Design the rotor shaft of a 4,500 rpm servo motor, 3,000 a year, with stations in mm from the mounting face, plus being forward. It carries a pinion with a 10 s6 stem 18 long, shouldered at +18.3; a 15 mm lip seal at +3.7 to +8.7, wet with oil; a 17 × 10 bearing at -4.5 to -14.5, held by a 1 mm shim and a 17 mm circlip; a sleeve behind it and a keyed brake hub of 17 bore at -45.4 to -59.4; a rotor core of 18 bore at -65 to -144; a 15 × 9 bearing at -164 to -173; and a resolver hub of 12.7 bore at -179 to -205.3. Peak torque is 5.5 N m, the brake holds up to 4.1 N m, and the pinion pushes with 568 N sideways at +26.8 and 193 N along the shaft at 10.4 mm radius.

Seats step down from a 22 mm collar towards both ends, so every part slides on from its own side. The collar's front stops the brake hub and its rear stops the core.

42CrMo4 bar is turned, then the bearing seats are ground between centres to 0.006 mm over nominal. The seal track is induction-hardened to 52 HRC, as the lip rubs at 3.5 m/s. The core's seat is turned 0.04 mm oversize and knurled, a cheap grip for a stack of sheets.

The pinion's bore leaves the 15 mm neck hollow. Its weakest section is the grinding relief, 14.5 mm outside and 10 inside: 17.8 N m / 232 mm³ = 77 MPa, which is low for this steel. The bore runs 21 mm deep, 3 mm past the stem, and its floor can take a jacking screw.

The brake's keyway is 5 × 12 mm and 3 deep.

The part in CadQuery (millimetres):

```python
"""Shaft."""

import math
import cadquery as cq

FRONT_L, HOUSING_L, REAR_L = 44.5, 112.5, 23
FRONT_SEAM = -FRONT_L
REAR_SEAM = FRONT_SEAM - HOUSING_L
REAR_FACE = REAR_SEAM - REAR_L
FRONT_BEARING, FRONT_BEARING_AT = (17, 35, 10, 22.8, 23.2), -14.5  # 6003: bore, outside, width, parting of the rings
FRONT_SHOULDER = FRONT_BEARING_AT + FRONT_BEARING[2]
INNER_SHIM = (17.1, 23.9, 1)
REAR_BEARING, REAR_BEARING_AT = (15, 32, 9, 20.4, 20.8), -173  # 6002
STACK = 71
STACK_FRONT = -69
STACK_REAR = STACK_FRONT - STACK
CORE_BORE = 18
CORE_FIT = 0.04
BALANCE_T = 4
NECK_D, NECK_START, SHAFT_FRONT, SHAFT_REAR = 15, -1, 18.3, -205.5
COLLAR_D, WAIST_D, STOP_D = 22, 17.8, 14.8
SENSOR_SEAT_D, SENSOR_PLAY, CENTRE_D = 12.7, 0.02, 4.3
BEARING_FIT, RELIEF_W, RELIEF_DEPTH = 0.006, 1.3, 0.25  # k5
CLIP_GROOVE_D = 16.2
CLIP_GROOVE_W = 1.1
KEY_W = 5
KEY_L = 12
KEY_DEPTH = 3
KEY_AT = -52
STEM_D = 10
STEM_L = 18
STEM_BORE_DEPTH = 21
HUB_L = 14
HUB_FRONT = -45.4
RESOLVER_SEAT_DEPTH = 2
RESOLVER_AT = REAR_FACE + RESOLVER_SEAT_DEPTH
SENSOR_AT = RESOLVER_AT - 1


def section(points):
    """Half section of a round piece, from (diameter, z) pairs."""
    return cq.Workplane("XZ").polyline([(d / 2, z) for d, z in points]).close()


def lean(angle, depth):
    return depth * math.tan(math.radians(angle))


FRONT_SEAT_D, CORE_SEAT_D, REAR_SEAT_D, SENSOR_D = FRONT_BEARING[0] + BEARING_FIT, CORE_BORE + CORE_FIT, REAR_BEARING[0] + BEARING_FIT, SENSOR_SEAT_D - SENSOR_PLAY
CLIP_AT = FRONT_SHOULDER + INNER_SHIM[2]
COLLAR_FRONT, COLLAR_REAR = HUB_FRONT - HUB_L, STACK_FRONT + BALANCE_T
CORE_SEAT_END, REAR_SHOULDER, REAR_SEAT_END = STACK_REAR - BALANCE_T - 0.5, REAR_BEARING_AT + REAR_BEARING[2], REAR_BEARING_AT - 0.5
SEATS = [(FRONT_SEAT_D, NECK_START, COLLAR_FRONT), (NECK_D, SHAFT_FRONT, NECK_START), (CORE_SEAT_D, CORE_SEAT_END, COLLAR_REAR), (REAR_SEAT_D, REAR_SEAT_END, REAR_SHOULDER), (SENSOR_D, SHAFT_REAR, SENSOR_AT)]
SHAFT_FRONT_SIDE = [(NECK_D - 1.2, SHAFT_FRONT), (NECK_D, SHAFT_FRONT - 1.5), (NECK_D, NECK_START), (FRONT_SEAT_D - 0.4, NECK_START), (FRONT_SEAT_D, NECK_START - 0.3), (FRONT_SEAT_D, COLLAR_FRONT),
                    (COLLAR_D - 0.6, COLLAR_FRONT), (COLLAR_D, COLLAR_FRONT - 0.3)]
SHAFT_REAR_SIDE = [(SENSOR_D - 0.8, SHAFT_REAR), (SENSOR_D, SHAFT_REAR + 0.4), (SENSOR_D, SENSOR_AT), (STOP_D - 0.6, SENSOR_AT), (STOP_D, SENSOR_AT + 0.3), (STOP_D, REAR_SEAT_END - 0.5),
                   (REAR_SEAT_D, REAR_SEAT_END), (REAR_SEAT_D, REAR_SHOULDER), (WAIST_D - 0.6, REAR_SHOULDER), (WAIST_D, REAR_SHOULDER + 0.3), (WAIST_D, CORE_SEAT_END - 0.5),
                   (CORE_SEAT_D, CORE_SEAT_END), (CORE_SEAT_D, COLLAR_REAR), (COLLAR_D - 0.6, COLLAR_REAR), (COLLAR_D, COLLAR_REAR + 0.3)]

shaft = section([(0, SHAFT_FRONT), *SHAFT_FRONT_SIDE, *SHAFT_REAR_SIDE[::-1], (0, SHAFT_REAR)]).revolve()

grooves = [(d - 2 * RELIEF_DEPTH, shoulder, shoulder + math.copysign(RELIEF_W, end - shoulder)) for d, end, shoulder in SEATS]
for d, start, end in grooves + [(CLIP_GROOVE_D, CLIP_AT, CLIP_AT + CLIP_GROOVE_W)]:
    shaft = shaft.cut(section([(d, start), (d + 2, start), (d + 2, end), (d, end)]).revolve())

# Stem bore: countersunk mouth, reamed length, deeper core with its drill point
core = STEM_D - 0.3
stem_bore = section([
    (0, SHAFT_FRONT),
    (STEM_D + 0.8, SHAFT_FRONT),
    (STEM_D, SHAFT_FRONT - lean(60, 0.4)),
    (STEM_D, SHAFT_FRONT - STEM_L - 1.5),
    (core, SHAFT_FRONT - STEM_L - 1.5),
    (core, SHAFT_FRONT - STEM_BORE_DEPTH),
    (0, SHAFT_FRONT - STEM_BORE_DEPTH - lean(20, core / 2)),
]).revolve()
centre = section([(0, SHAFT_REAR), (CENTRE_D, SHAFT_REAR), (0, SHAFT_REAR + lean(60, CENTRE_D / 2))]).revolve()

keyway = (
    cq.Workplane("YZ")
    .workplane(offset=FRONT_BEARING[0] / 2 - KEY_DEPTH)
    .center(0, KEY_AT)
    .slot2D(KEY_L, KEY_W, 90)
    .extrude(KEY_W)
)

result = shaft.cut(stem_bore).cut(centre).cut(keyway)
```
